- Loose pin that sets the angle of a model crane's jib. The owner pulls it out and pushes it into another hole, with bare fingers.
- Datum: the jib's centreline; the pin lies square across it.
- Passes through a plastic link with two sides, outer faces at ±6.15 mm. Each has an upright window 1.96 mm wide and 3.7 mm high.
- Between them, two metal ears at ±3.9 to ±4.85 mm, with 2.15 mm holes.
- At least 20 mm must stand free on the near side to hold.
- About 10 N across the pin. Indoors; dark finish.
- 10,000 a year.

Strength isn't the issue: 10 N shared by two ears gives under 2 MPa of shear in a 2 mm pin. Fit and handling decide.

A 2 mm shank slips through the 2.15 mm ears and is gripped by the 1.96 mm windows. That is only 0.04 mm of interference, which ordinary tolerances on wire and mould would use up in some pins, and a loose pin can drop out and free the jib. The link's designer is therefore asked to have the cores that form the windows start thick, and ground down after the first mouldings until the windows measure 1.96 mm. The pins are ordered at 2 mm ±0.01 mm, measured after blackening. Allowing another 0.01 mm from one moulding to the next, at least 0.02 mm of interference is left.

In place, the tip reaches 6.5 mm past the centreline and fills the far window. The shank is 38 mm long, which leaves 25 mm outside the link to hold.

It is cold-headed from C10C steel wire and blackened. Heading forms the knob, 4.3 mm across and 1.4 mm thick, so the pin can be pulled without slipping through the fingers. The knob takes 5.4 mm of wire, or 2.7 diameters; one blow upsets about 2.5 at most, so it needs two. The tip is tapered over 0.4 mm to find the holes.

The model, in CadQuery:

```python
"""Offset pin, along z. z = 0 is the underside of the knob; in place, the jib's centreline is at z = -31.5."""

import cadquery as cq

OFFSET_PIN_D = 2  # ±0.01: the link's 1.96 mm windows grip it
OFFSET_PIN_L = 38
OFFSET_KNOB = (4.3, 1.4)


def offset_pin_profile():
    r, (knob, high) = OFFSET_PIN_D / 2, OFFSET_KNOB
    return [
        (0, high),
        (knob / 2 - 0.9, high),
        (knob / 2, high - 0.6),
        (knob / 2, 0.2),
        (knob / 2 - 0.2, 0),
        (r, 0),
        (r, 0.4 - OFFSET_PIN_L),
        (r - 0.3, -OFFSET_PIN_L),
        (0, -OFFSET_PIN_L),
    ]


result = (
    cq.Workplane("XZ")
    .polyline(offset_pin_profile())
    .close()
    .revolve(360, (0, 0, 0), (0, 1, 0))
)
```
